A planetary reducer drives a lifting rack, and its pinion's mesh must be adjustable. Design the plate between reducer and housing wall. Datum: pinion axis, x toward the rack, y up, in mm.

- Reducer: 142 square, 130 pilot, four M10 threads on a 165 circle, set at 45°.
- Wall: M10 threads at x ±70, y ±113, and two fixed 12 mm dowels at x 60, y ±88, standing out 20.
- The pinion's pitch radius is 46. The tooth force peaks at 14.1 kN vertically and 5.1 kN away from the rack.
- Adjustment: ±2 along x, and it must not slip under load.
- The plate must lie flat on the wall.
- Indoor use, 40 a year.

Friction under four screws is a poor way to hold a hanging load, so the dowels carry it. They run in horizontal slots 12.1 mm wide, which allow the ±2 mm but no vertical slip. Each bears 7.1 kN. Over 12 x 20 mm that would be 29 MPa, but a round dowel touches a slot's flat side only along a line, where the elastic contact stress would be about 1000 MPa. The 6061 yields at 276 MPa and carries some three times that in such a dent, so it gives way until the contact is 0.43 mm wide (7,070 N / 20 mm / 828 MPa). That dent is under 0.01 mm deep, and then it holds. The tooth force acts at x = 46, only 14 mm from the dowels' line, so it hardly turns the plate.

Two M8 jack screws enter the rack-side edge and press on the dowels. They push the pinion into mesh and then take the 5.1 kN that tries to part it from the rack.

The plate is 170 x 260 x 20 mm, milled from 6061. The M10 clamp slots are 11 mm wide with the same travel. The reducer's screws come from the wall side with sunk heads, so it is fitted to the plate first.

CAD program (CadQuery, mm):

```python
"""Z reducer plate."""

from math import cos, pi
import cadquery as cq

ALU = 20
CLEARANCE = {5: 5.5, 6: 6.6, 8: 9, 10: 11, 12: 13.5, 16: 17.5, 20: 22}
COUNTERBORE = {6: (11, 7), 8: (15, 9), 10: (18, 11)}

Z_PILOT = 130
Z_REDUCER_SCREWS = (165 * cos(pi / 4), 165 * cos(pi / 4))
SMALL_R_CORNER = 3
ADJUST = 4
Z_PLATE_W, Z_PLATE_H, Z_PLATE_SCREWS = 170, 260, (140, 226)
Z_PLATE_DOWELS, Z_PLATE_DOWEL_D, DOWEL_SLOT_PLAY, JACK_L = [(60, -88), (60, 88)], 12, 0.1, 20
Z_PLATE_JACKS = [(y, 0) for _, y in Z_PLATE_DOWELS]


def make_z_reducer_plate():
    """Slides on the wall's two dowels, which carry the load. Two jack screws bear on them: they set the backlash and hold the pinion in mesh."""
    screw_d = CLEARANCE[10]
    dowel_d = Z_PLATE_DOWEL_D + DOWEL_SLOT_PLAY
    return (
        cq.Workplane("XY")
        .box(Z_PLATE_W, Z_PLATE_H, ALU, centered=(True, True, False))
        .edges("|Z")
        .fillet(SMALL_R_CORNER)
        .faces(">Z")
        .workplane(origin=(0, 0, 0))
        .hole(Z_PILOT)
        .faces(">Z")
        .workplane(origin=(0, 0, 0))
        .rarray(*Z_PLATE_SCREWS, 2, 2)
        .slot2D(ADJUST + screw_d, screw_d)
        .cutThruAll()
        .faces(">Z")
        .workplane(origin=(0, 0, 0))
        .pushPoints(Z_PLATE_DOWELS)
        .slot2D(ADJUST + dowel_d, dowel_d)
        .cutThruAll()
        .faces("<Z")
        .workplane(origin=(0, 0, 0))
        .rarray(*Z_REDUCER_SCREWS, 2, 2)
        .cboreHole(screw_d, *COUNTERBORE[10])
        .faces(">X")
        .workplane(origin=(0, 0, ALU / 2))
        .pushPoints(Z_PLATE_JACKS)
        .hole(8, JACK_L)
    )


result = make_z_reducer_plate()
```
